Four uprights hold the electronics deck of a round indoor robot above its steel floor plate, and 100 robots a year need 400 of them. With the plate's top face as datum, the deck's underside lies at 143.5 mm; plate and deck are 3 mm thick with a 6.6 mm hole on the upright's axis, an M6 x 16 screw comes up through the plate, an M6 stud reaches 11 mm down past the deck's underside, and the flank of a bracket stands 8 mm from the axis. At worst one upright takes the robot's whole top load of 200 N, and 15 N sideways at the deck when the robot brakes.

The upright is a spacer with a thread in each end, so I turn it from 12 mm 6061 bar, cut to 143.5 mm. A 12 mm bar leaves 2 mm to the bracket and 3 mm of wall round an M6 thread.

The threaded end is the weakest section. It sees 200 N / 85 mm² = 2.4 MPa in compression. With both ends clamped, the side load bends it with 15 x 143.5 / 2 = 1,080 N mm, which over 159 mm³ is 7 MPa. Aluminium carries that easily.

Both threads are 15 mm deep, for 13 mm of screw below and 11 mm of stud above, and the tap drill runs 3 mm further. Both ends are therefore alike and the column cannot go in upside down. The 0.5 mm chamfers take off the burr and still leave a ring 11 mm across on the 6.6 mm holes. The end faces must be square and the four lengths equal, or the deck twists.

The part in FreeCAD (millimetres):

```python
"""Lower column."""

import FreeCAD as App
import Part
from FreeCAD import Vector

SEAM_LOW, SEAM_HIGH = 150, 156
LENS_T = 5
PLATE_Z = 29
PLATE_T = 3
PLATE_TOP = PLATE_Z + PLATE_T
COLUMN_D = 12
COLUMN_TAP = 15
RING_STANDOFF = 20
RING_Z = (SEAM_LOW + SEAM_HIGH - LENS_T) / 2
DECK_Z = RING_Z + LENS_T + RING_STANDOFF
LEAD_IN = 0.5
PITCH = {3: 0.5, 4: 0.7, 5: 0.8, 6: 1, 8: 1.25}


def bore(d, depth):
    return Part.makeCylinder(d / 2, depth, Vector(0, 0, -depth))


LOWER_COLUMN_L = DECK_Z - PLATE_TOP


def tapped(d, depth):
    """A blind thread, and the tap drill's hole beyond it."""
    thread = bore(d, depth)
    drill = bore(d - PITCH[d], depth + 3 * PITCH[d])
    return thread.fuse(drill).removeSplitter()


length = LOWER_COLUMN_L

bar = Part.makeCylinder(COLUMN_D / 2, length)
bar = bar.makeChamfer(LEAD_IN, [e for e in bar.Edges if isinstance(e.Curve, Part.Circle)])

hole = tapped(6, COLUMN_TAP)
bar = bar.cut(hole.translated(Vector(0, 0, length)))
bar = bar.cut(hole.rotated(Vector(0, 0, 0), Vector(1, 0, 0), 180))

result = bar
Part.show(result)
```
